This plate ties a gripper's post and hose bracket to a cross tube, 25 mm wide and 144 mm long, under its front edge. Positions run rearward from that edge and sideways from the plate's middle. The post's legs stand from 1 to 45 mm, with outer faces at +15 and +53 mm; a tab 28 x 3 mm, 2.5 mm deep, is centred at (23, 16.5). The bracket's tab, 6 x 8 mm and equally deep, is centred at (62, 55). Near the far edge, nothing may rise more than 9 mm above the top face, because the bracket widens there. A hand may pull the bracket forward with 200 N, 49 mm up. The hoses leave at 74.5 mm and want at least 15 mm of plate beneath them. Yearly need: 24.

Behind the tube the plate overhangs freely, and the bracket puts 200 x 49 = 9.8 N m into it. Flat 3 mm sheet would flex more than it need. I bend up a lip at each end, 11 mm high overall, which makes the section more than five times as stiff as the flat sheet. The lips rise 8 mm above the top face, so the far one passes under the bracket's wide part.

The blank is laser-cut from S235, and the same cut makes both slots, each 0.2 mm larger than its tab. The tabs set the positions of post and bracket for welding. As they are 2.5 mm deep in 3 mm sheet, they stay off the tube below.

The plate is 144 mm wide, like the tube, and 95 mm long, which leaves 20 mm under the hoses behind their connections.

The model, in build123d:

```python
"""Base plate."""

from build123d import *

SHEET = 3
BEND_R = 3
TAB_PLAY = 0.2
PLATE_X, PLATE_Y = 77, -106  # near front corner
PLATE_LEN, PLATE_WIDE, LIP_H = 95, 144, 11
POST_X, POST_LEN = 78, 44
POST_TAB = 28  # under the near leg
ARM_WIDE = 38
BRACKET_X = 136
BRACKET_Y = 26
BRACKET_WIDE = 24
BRACKET_T = 6
BRACKET_FOOT = 14
BRACKET_TAB = 8
BRACKET_TAB_AT = (BRACKET_FOOT - BRACKET_WIDE) / 2
LOW = (Align.CENTER, Align.CENTER, Align.MIN)
PLATE_MIDDLE = PLATE_Y + PLATE_WIDE / 2
PLATE_SLOTS = [
    (POST_X + POST_LEN / 2 - PLATE_X, (SHEET - ARM_WIDE) / 2 - PLATE_MIDDLE, POST_TAB + TAB_PLAY, SHEET + TAB_PLAY),
    (BRACKET_X + BRACKET_T / 2 - PLATE_X, BRACKET_Y + BRACKET_TAB_AT - PLATE_MIDDLE, BRACKET_T + TAB_PLAY, BRACKET_TAB + TAB_PLAY),
]
length = PLATE_LEN
width = PLATE_WIDE
height = LIP_H
slots = PLATE_SLOTS

with BuildPart() as channel:
    with BuildSketch(Plane.YZ) as section:
        Rectangle(width, height, align=(Align.CENTER, Align.MIN))
        with Locations((0, SHEET)):
            Rectangle(width - 2 * SHEET, height, align=(Align.CENTER, Align.MIN), mode=Mode.SUBTRACT)
        outer, inner, _ = section.vertices().group_by(Axis.Y)
        fillet(outer, BEND_R + SHEET)
        fillet([section.vertices().sort_by_distance(v)[0] for v in inner], BEND_R)
    extrude(amount=length)
    for x, y, along, across in slots:
        with Locations((x, y, 0)):
            Box(along, across, SHEET, align=LOW, mode=Mode.SUBTRACT)

result = channel.part
```
